- Lets a padlock hold one door of a double-door outdoor cabinet. The padlock passes through a fixed fork between the doors and through one such part from each door.
- Datum: the padlock's axis, which is upright, on the cabinet's centre line and 14 mm in front of the door faces.
- Door: 2 mm steel; its edge is 16 mm from the centre line.
- Fork: 28 mm of height between its prongs, shared by the parts of both doors. Its floor is 14 mm behind the datum.
- Shackle: up to 8 mm.
- Load: a 500 N pull on the locked door.
- The left and right doors should use the same part.
- Rain, no repainting; 800 a year.

The part has to reach from the door's face to an axis 14 mm in front of it and 16 mm past its edge. A single bend does that: a flat eye, and a flange that is welded to the door. I cut it by laser from 4 mm stainless 304 and passivate it, so that scratches from the padlock don't rust.

Two eyes of 4 mm fit easily in the fork's 28 mm. The eye has a 9 mm hole and reaches 9 mm behind the padlock's axis, which leaves 5 mm to the fork's floor. Turned over, the same part serves the other door, with its flange pointing down instead of up.

The flange is 20 mm wide and starts 20 mm from the padlock's axis. There the eye's neck is 11 mm wide, and 500 N bends it with 500 x 20/(4 x 11²/6) = 124 MPa. Beside the flange the neck's edge is cut back to before the bend, so that the bend ends freely.

CAD program (CadQuery, mm):

```python
"""Hasp tab. Its flange is welded on a door's face, and its eye reaches into the hasp's fork. The origin is the padlock's hole."""

import cadquery as cq

CAB_FRONT = -1190
DOOR_X0 = 16
DOOR_Y = -1215
HASP_EYE = 39
TAB_T = 4
TAB_FLANGE = 25


def corner(*point):
    return cq.selectors.NearestToPointSelector(point)


face, near, far, t = DOOR_Y - CAB_FRONT + HASP_EYE, DOOR_X0 + 4, DOOR_X0 + 24, TAB_T / 2

plate = (
    cq.Workplane("XY")
    .polyline([(-9, -9), (far, -9), (far, 2), (near - 6, 2), (7, 9), (-9, 9)])
    .close()
    .extrude(t, both=True)
)
plate = plate.edges("|Z").edges("<X").fillet(6)
plate = plate.edges("|Z").edges(corner(far, -9, 0)).fillet(8)
plate = plate.edges("|Z").edges(corner(near - 6, 2, 0)).fillet(2)
plate = plate.edges("|Z").edges(corner(7, 9, 0)).fillet(4)

flange = (
    cq.Workplane("YZ", origin=(near, 0, 0))
    .polyline([(0, -t), (face, -t), (face, TAB_FLANGE), (face - TAB_T, TAB_FLANGE), (face - TAB_T, t), (0, t)])
    .close()
    .extrude(far - near)
)
middle = (near + far) / 2
flange = flange.edges("|X").edges(corner(middle, face, -t)).fillet(2 * TAB_T)
flange = flange.edges("|X").edges(corner(middle, face - TAB_T, t)).fillet(TAB_T)

eye = cq.Workplane("XY").circle(9 / 2).extrude(t, both=True)

result = plate.union(flange).cut(eye)
```
